A lifting unit stands on a 12 mm base plate inside a welded vehicle chassis. Design the support that holds one corner of that plate down and locates it.

Take the middle of the support's foot, on the floor plate, as datum, with y along the vehicle.
- The base plate's underside is at z = 122. It also rests on chassis walls of the same height.
- An M10 x 30 screw comes down at x = 12. At two of the four corners an 8 x 20 dowel, half of it in the plate, stands at x = -12.
- A chassis wall runs across the vehicle, 15 from the datum.

The lift presses 1.35 kN on each corner at rest and up to 2.1 kN in an emergency stop, which also pushes 0.6 kN along y at the top. A step of 0.1 between the supports would bind the lift's guides. Dry indoor use; 600 a year.

A short piece of 50 x 30 flat bar in S235 does this: saw it, weld it to the floor plate and machine the top. The 50 side lies across the vehicle and gives the screw and dowel 24 between centres, with 8 mm of steel outside the M10 thread. The 30 side just fills the room up to the wall.

The stop bends the post over its thin side: 600 x 122 / (50 x 30² / 6) = 10 N/mm², so stiffness and thread room settle the section, not strength.

Flatness is the real demand. The post is sawn 2 mm long and faced together with the walls after welding, to 122. The holes follow: M10, 21 deep, and a reamed 8 mm hole, 12.4 deep. Both are blind. All four posts are alike, though only two get a dowel.

The model, in build123d:

```python
"""Base post."""

from build123d import *

FLOOR_Z = 30
PLATE = 8
FLOOR_TOP = FLOOR_Z + PLATE
BASE_Z = 160
WEB_H = BASE_Z - FLOOR_TOP
BASE_POST = (50, 30)
BASE_POST_HOLE = 12
THREAD_DEPTH, DOWEL_HOLE = {5: 10, 6: 19, 8: 18, 10: 21}, (8, 12.4, 7.8, 15.3)  # blind holes
PITCH = {3: 0.5, 4: 0.7, 5: 0.8, 6: 1, 8: 1.25, 10: 1.5}
LOW = (Align.CENTER, Align.CENTER, Align.MIN)
CUT = Mode.SUBTRACT


def turned(*points):
    """Half section (radius, z) of a round piece."""
    with BuildSketch(Plane.XZ) as section:
        Polygon(*points, align=None)
    return section.sketch


def core_of(d):
    return round(d - PITCH[d] + 0.01, 1)


def blind_depth(d, depth):
    """How deep the drill's point goes under a blind thread."""
    return depth + 3 * PITCH[d] + 0.3 * core_of(d)


def blind_hole(d, depth, core, tip):
    """A tapped or reamed hole to depth, in a drilled core that ends in the drill's point at tip."""
    with BuildPart() as hole:
        revolve(turned((0, 0), (d / 2, 0), (d / 2, -depth), (core / 2, -depth), (core / 2, 0.3 * core - tip), (0, -tip)), Axis.Z)
    return hole.part


def blind_thread(d):
    return blind_hole(d, THREAD_DEPTH[d], core_of(d), blind_depth(d, THREAD_DEPTH[d]))


with BuildPart() as post:
    Box(*BASE_POST, WEB_H, align=LOW)
    with Locations((BASE_POST_HOLE, 0, WEB_H)):
        add(blind_thread(10), mode=CUT)
    with Locations((-BASE_POST_HOLE, 0, WEB_H)):
        add(blind_hole(*DOWEL_HOLE), mode=CUT)

result = post.part
```
